- One of two side arms that carry a gripper finger's cross-piece. 6,000 a year.
- Datum: the shaft axis, finger upright, x toward the other finger, y up.
- Shaft end: 14.97 mm across and 8 mm long. A 5 × 5 × 8 mm key stands out to x 9.5 and must not rattle.
- Cross-piece: underside at y 23, 27 mm wide. It has a central groove 8 mm wide and 1.2 mm deep, and 4.3 mm holes at x ±7.5 whose screw seats lie 2.7 mm above the underside.
- The other finger's arm turns in the same plane about x 30.
- A housing shoulder lies at y −14.5, under the shaft.
- Load: 2.8 N m on this arm, half of the 5.6 N m that the finger carries when it works alone, reversing 30 times a minute.
- The factory air may be damp.

The round end has a radius of 13.5 mm. It clears the shoulder by 1 mm and leaves 3 mm to the neighbouring arm, with 6 mm of steel round the bore. C45 flat bar, milled to 8 mm and nickel plated against rust, suits this.

The keyway is broached to x 9.8, which leaves 3.7 mm above it for an M4 set screw. The screw presses on the key, takes up the 0.3 mm above it and keeps the arm from sliding off. It doesn't close play at the key's sides, which would rattle as the load reverses, so the keyway is made 5 P9 wide, measured after plating, for a tight fit. The key carries 2.81 N m / 7.5 mm = 375 N on 2.4 × 8 mm, or 20 MPa.

On top, a tongue 7.9 mm wide and 1 mm high takes the sideways force, so the screws only clamp. Their M4 threads start below a plain hole 3 mm deep. Each M4 × 12 screw then stretches over 5.7 mm, which helps it to keep its preload under reversing load, and still engages 6.3 mm. That stretch is only 1.4 diameters, so these screws and the set screw are also secured with thread locker.

The model, in FreeCAD:

```python
"""Finger arm."""

from math import radians, tan

import FreeCAD as App
import Part
from FreeCAD import Vector

EDGE = 0.3  # edge break and lead-in of seats
DRILL_POINT = 140
SINK = 0.6  # a tapped hole's mouth is this much wider than its thread
M4 = (4, 0.7, 3.3)
BEARING_BORE = 15
FINGER_W = 27
ARM_T, ARM_REACH = 8, 23
GROOVE_W = 8
TONGUE_W, TONGUE_H = GROOVE_W - 0.1, 1
SCREW_X = 7.5
SCREW_HOLE_D = 4.3
ARM_THREAD, ARM_DRILL = 11, 13.5
ARM_RELIEF = 3  # plain hole above the thread: a cross-piece screw stretches over 1.4 diameters and keeps more of its preload
KEY_W = 5
KEYWAY_DEPTH = 2.3
KEYWAY_X = BEARING_BORE / 2 + KEYWAY_DEPTH

DOWN = Vector(0, 0, -1)


def cone_height(d, angle=DRILL_POINT):
    return d / 2 / tan(radians(angle / 2))


def tapped_hole(thread, thread_depth, drill_depth, sink=SINK, angle=90):
    """The room of a countersunk, tapped hole that runs down from the origin."""
    major, _, core = thread
    sink_depth = cone_height(sink, angle)
    countersink = Part.makeCone((major + sink) / 2, major / 2, sink_depth, Vector(0, 0, 0), DOWN)
    threaded = Part.makeCylinder(major / 2, thread_depth - sink_depth, Vector(0, 0, -sink_depth), DOWN)
    drilled = drilled_hole(core, drill_depth - thread_depth).translated(Vector(0, 0, -thread_depth))
    return countersink.fuse(threaded).fuse(drilled)


def drilled_hole(d, depth):
    """The room of a plain hole that runs down from the origin and ends in the drill's point."""
    point = Part.makeCone(d / 2, 0, cone_height(d), Vector(0, 0, -depth), DOWN)
    return Part.makeCylinder(d / 2, depth, Vector(0, 0, 0), DOWN).fuse(point)


def mouth(at, outward):
    return App.Placement(Vector(*at), App.Rotation(Vector(0, 0, 1), Vector(*outward)))


screw_hole = tapped_hole(M4, ARM_THREAD, ARM_DRILL)
relief = drilled_hole(SCREW_HOLE_D, ARM_RELIEF)
screw_mouths = [mouth((s * SCREW_X, ARM_REACH, 0), (0, 1, 0)) for s in (-1, 1)]

r, bottom = FINGER_W / 2, -ARM_T / 2
left, right = Vector(-r, 0, bottom), Vector(r, 0, bottom)
far_left, far_right = Vector(-r, ARM_REACH, bottom), Vector(r, ARM_REACH, bottom)
outline = Part.Wire([
    Part.Arc(left, Vector(0, -r, bottom), right).toShape(),
    Part.LineSegment(right, far_right).toShape(),
    Part.LineSegment(far_right, far_left).toShape(),
    Part.LineSegment(far_left, left).toShape(),
])
arm = Part.Face(outline).extrude(Vector(0, 0, ARM_T))
arm = arm.cut(Part.makeCylinder(BEARING_BORE / 2, ARM_T + 2, Vector(0, 0, bottom - 1)))
arm = arm.makeChamfer(EDGE, [e for e in arm.Edges
                             if abs(abs(e.CenterOfMass.z) - ARM_T / 2) < 1e-4
                             and e.CenterOfMass.y < ARM_REACH - EDGE])

# Tongue with its outer corners broken
w, tip = TONGUE_W / 2, ARM_REACH + TONGUE_H
tongue = Part.Face(Part.makePolygon([Vector(x, y, bottom) for x, y in (
    (-w, ARM_REACH), (w, ARM_REACH), (w, tip - EDGE), (w - EDGE, tip),
    (-w + EDGE, tip), (-w, tip - EDGE), (-w, ARM_REACH))])).extrude(Vector(0, 0, ARM_T))
arm = arm.fuse(tongue).removeSplitter()

arm = arm.cut(Part.makeBox(KEYWAY_X, KEY_W, ARM_T, Vector(0, -KEY_W / 2, bottom)))

# Two relieved threads for the cross-piece, and one over the key for the set screw
for place in screw_mouths + [mouth((FINGER_W / 2, 0, 0), (1, 0, 0))]:
    arm = arm.cut(screw_hole.transformed(place.toMatrix()))
for place in screw_mouths:
    arm = arm.cut(relief.transformed(place.toMatrix()))

result = arm.removeSplitter()
Part.show(result)
```
